This deck closes the front of a robot's hull and carries its arm. Datum: the turret axis, x forward, y left. The hull ends at x 107 and is 270 mm wide; the next deck ends at x -173. Underneath is a gasketed frame, open from x -155 to 89 and 224 wide, with M5 threads at x -164 and 98, y ±30 and ±90. Rail screws, M5, pass at x -138, -38 and 62, y ±122.3.

A bearing housing hangs below by eight M6 threads on a 150 mm circle, the first at 22.5°. The bearing's 120 mm outer ring turns through the deck, inside a seal of 135 mm outside diameter. A 172 mm turntable turns 6.3 mm above the deck's underside. Two panel switches for 16 mm holes go at (-130, -42) and (-128, -84). The arm brings 175 N m and 270 N. Outdoors, 80 a year.

The turntable leaves 6.3 mm for both plate and running gap. A 4.76 mm plate leaves 1.5 mm, so nothing may stand above it under the turntable. The eight M6 screws are therefore countersunk: the heads need 3.4 mm of depth and leave 1.3 mm of straight hole.

Under 175 N m the most loaded screw carries 4 x 175 / (8 x 0.15) = 583 N, plus 34 N of weight, which M6 takes easily. I choose 6061-T6 for its strength in a plain, unwelded plate.

The centre hole is 123 mm. It clears the turning ring by 1.5 mm all round and still covers the outer 6 mm of the seal, which shields it from grit and keeps it in its seat. The plate is 279.4 x 270 mm, 0.6 mm short of the next deck. It is laser-cut, the holes are finished in a jig, and it is anodised.

The model, in build123d:

```python
"""Turret deck. The origin is on its underside level at the hull's middle, 258 behind the turret axis."""

import math
from build123d import *

def across(width, middle=0):
    return middle - width / 2, middle + width / 2


PLATE = 4.76
LEAD_IN = 0.5  # chamfer on seats and shaft ends
CLEAR = {2: 2.4, 2.5: 2.9, 3: 3.4, 4: 4.5, 5: 5.5, 6: 6.6, 8: 9, 10: 11, 12: 12.5}  # ISO 273 medium clearance holes, except M12, which is closer and not used here
BOTH = (-1, 1)
HULL_X = 365
HULL_Y = 135
DECK_SEAMS, SEAM_GAP = (-151.5, 85), 0.6
RAIL_Y = HULL_Y - 12.7
RAIL_SCREWS = [(-280 + 100 * k, s * RAIL_Y) for s in BOTH for k in range(7)]
REAR_DECK_SCREWS = [(-356.5, -92), (-159, -92), (-159, 92)]
DECK_ROW = (-90, -30, 30, 90)
HATCH_SCREWS = [(x, y) for x in (-143.5, 76) for y in DECK_ROW]
TURRET_DECK_SCREWS = [(x, y) for x in (94, 356) for y in DECK_ROW]
POWER_SWITCH_AT, STOP_BUTTON_AT, PANEL_HOLE = (128, -42), (130, -84), 16
PACK_THUMB_SCREWS = [(-356.5, 0), (-159.5, 0)]
TURRET_X = 258
SLEW = (55, 120, 15)
CUP_CIRCLE = 150
MAST_AT = (-350, 102)
FOOT_SCREWS = [(MAST_AT[0] + x, MAST_AT[1]) for x in (-6, 28)]
POST_AT = (-322, -122)
POST_SCREWS = [(POST_AT[0] + s * 18, POST_AT[1]) for s in BOTH]
CUT = Mode.SUBTRACT
UNDER = (Align.CENTER, Align.CENTER, Align.MAX)
PZ = (0, 0, 1)


def seat(point, out, x_way=None):
    """The place at a point of a face, with Z out of the face."""
    return Plane(point, x_dir=x_way, z_dir=out).location


def bolt_circle(d, count, z, start=0):
    turns = [math.radians(start + 360 * k / count) for k in range(count)]
    return [(d / 2 * math.cos(t), d / 2 * math.sin(t), z) for t in turns]


def raised(points, z):
    return [(p[0], p[1], z) for p in points]


def patch(xs, ys, radius=0, mode=Mode.ADD):
    """Sketches a rectangle between two pairs of limits."""
    with Locations((sum(xs) / 2, sum(ys) / 2)):
        if radius:
            RectangleRounded(abs(xs[1] - xs[0]), abs(ys[1] - ys[0]), radius, mode=mode)
        else:
            Rectangle(abs(xs[1] - xs[0]), abs(ys[1] - ys[0]), mode=mode)


def drill(points, out, d, depth):
    with Locations(*[seat(p, out) for p in points]):
        Cylinder(d / 2, depth, align=UNDER, mode=CUT)


def bore(points, out, d, depth, lead_in=LEAD_IN):
    """A seat with its lead-in chamfer."""
    drill(points, out, d, depth)
    with Locations(*[seat(p, out) for p in points]):
        Cone(d / 2, d / 2 + lead_in, lead_in, align=UNDER, mode=CUT)


def countersink(points, out, m, depth):
    """Clearance holes for ISO 10642 heads."""
    bore(points, out, CLEAR[m], depth, (2.24 * m - CLEAR[m]) / 2)


def deck_holes(xs, top, thickness, size):
    """The holes of the screws that go down into the rim between two stations."""
    for m, points in ((5, RAIL_SCREWS + REAR_DECK_SCREWS + HATCH_SCREWS + TURRET_DECK_SCREWS + PACK_THUMB_SCREWS + POST_SCREWS), (6, FOOT_SCREWS)):
        if chosen := [p for p in points if xs[0] < p[0] < xs[1]]:
            drill(raised(chosen, top), PZ, size(m), thickness)


def deck_plate(xs):
    with BuildSketch(mode=Mode.PRIVATE) as plan:
        patch(xs, across(2 * HULL_Y), 2)
    extrude(plan.sketch, amount=PLATE)
    deck_holes(xs, PLATE, PLATE, CLEAR.get)


with BuildPart() as deck:
    deck_plate((DECK_SEAMS[1] + SEAM_GAP, HULL_X))
    drill(raised([POWER_SWITCH_AT, STOP_BUTTON_AT], PLATE), PZ, PANEL_HOLE + 0.3, PLATE)
    with Locations((TURRET_X, 0)):
        drill([(0, 0, PLATE)], PZ, SLEW[1] + 3, PLATE)
        countersink(bolt_circle(CUP_CIRCLE, 8, PLATE, 22.5), PZ, 6, PLATE)

result = deck.part
```
